Our oil separator needs a safety valve, and this is its lower half, with the seat. It screws into a G1/4 thread through a 15 mm lid, over a copper ring 14 x 18 x 1.5 mm.

A bonnet screws down onto it. The bonnet has an M14 x 1 thread for 19 mm from its foot, and a bore of at least 12 mm round the seat. Take the face under that foot as datum: the sealing edge must lie 23 mm above it. There a spring of 5.2 N/mm holds a poppet down with 45 N.

The poppet's metal rim is 7.5 mm inside and 10 mm outside, and its rubber face lies 0.8 mm behind the rim. The rim must land when the rubber is pressed in by 0.2 mm.

The valve should open near 23 bar and be fully open by 26.4 bar, in helium with traces of oil. 300 a year.

Spring and pressure set the seat: 45 N / 2.3 MPa = 19.6 mm². The land runs from the 4.7 mm bore to 5.3 mm, which has this area at its mean. At a lift of 1.2 mm, a quarter of the bore, it is fully open. That adds 6 N, and 51 N / 19.6 mm² = 26 bar. If gas reaches only the bore, the valve first opens at about 26 bar, so each one must be proved on the bench.

The poppet's rim lands on a shoulder 1 mm below the land. The cone between them is 7.3 mm at its foot and clears the rim by 0.1 mm a side. Seat and bonnet thread are therefore cut in one set-up.

It is turned from hexagon brass C360, 19 mm across flats, which covers the 18 mm ring. The hexagon is 9 mm high, and its upper face stops the bonnet. Below it is a G1/4 stub 13 mm long; less the ring, 11.5 mm enter the lid. Above the M14 x 1 thread the neck narrows to 10 mm.

CAD program (FreeCAD, mm):

```python
"""Safety valve body. z = 0 is the underside of its hexagon; the datum under the bonnet's foot lies at z = 9."""

import math
import FreeCAD as App
import Part
from FreeCAD import Vector

G_1_4 = (13.16, 1.337)
M14_FINE = (14, 1)
LEAD_IN = 0.3
EDGE = 0.3
PORT_THREAD = 13
SEAT_BORE = 4.7
SEAT_LAND = 0.3
SEAT_LIP = 1
SEAT_D = 10
SAFETY_HEX_L, SAFETY_NECK, SAFETY_SEAT = 9, 26, 32
VALVE_HEX = 19


def turn(*profile):
    """Revolves corners (radius, z) about z."""
    points = [Vector(r, 0, z) for r, z in profile]
    half = Part.Face(Part.makePolygon(points + points[:1]))
    return half.revolve(Vector(0, 0, 0), Vector(0, 0, 1), 360)


def counterbored(d, depth, mouth):
    """A hole up from its mouth, with a lead-in and a flat floor."""
    hole = Part.makeCylinder(d / 2, depth, Vector(0, 0, mouth))
    lead_in = Part.makeCone(d / 2 + LEAD_IN, d / 2, LEAD_IN, Vector(0, 0, mouth))
    return hole.fuse(lead_in)


def relief(size):
    """Depth and width of the groove that a thread ends in."""
    return round(0.7 * size[1], 1), round(2 * size[1], 1)


def male_thread(size, shoulder, tip):
    """Corners of a thread, from its relief at the shoulder to its chamfered tip."""
    r, (deep, wide) = size[0] / 2, relief(size)
    start = shoulder + math.copysign(wide, tip - shoulder)
    return [(r - deep, shoulder), (r - deep, start), (r, start), (r, tip - math.copysign(deep, tip - shoulder)), (r - deep, tip)]


def hexagon(across, z0, z1):
    """A hexagon with chamfered corners."""
    r, corner, edge = 0.49 * across, 0.59 * across, 0.05 * across
    blank = turn((0, z0), (r, z0), (corner, z0 + edge), (corner, z1 - edge), (r, z1), (0, z1))
    tip = across / math.sqrt(3)
    points = [Vector(tip * math.cos(math.radians(a)), tip * math.sin(math.radians(a)), z0) for a in range(0, 360, 60)]
    prism = Part.Face(Part.makePolygon(points + points[:1])).extrude(Vector(0, 0, z1 - z0))
    return blank.common(prism)


def seat_lip(d, z):
    """Corners of a raised seat round a bore. Its narrow land fixes the area that the gas presses on."""
    land = d / 2 + SEAT_LAND
    shoulder = z - SEAT_LIP
    return [(SEAT_D / 2, shoulder - EDGE), (SEAT_D / 2 - EDGE, shoulder), (land + SEAT_LIP, shoulder), (land, z), (0, z)]


body = hexagon(VALVE_HEX, 0, SAFETY_HEX_L)
port = turn((0, 0), *male_thread(G_1_4, 0, -PORT_THREAD), (0, -PORT_THREAD))  # G1/4
neck = turn((0, SAFETY_HEX_L), *male_thread(M14_FINE, SAFETY_HEX_L, SAFETY_NECK), (SEAT_D / 2, SAFETY_NECK), *seat_lip(SEAT_BORE, SAFETY_SEAT))  # M14 x 1
body = body.multiFuse([port, neck]).removeSplitter()
body = body.cut(counterbored(SEAT_BORE, PORT_THREAD + SAFETY_SEAT, -PORT_THREAD))

result = body
Part.show(result)
```
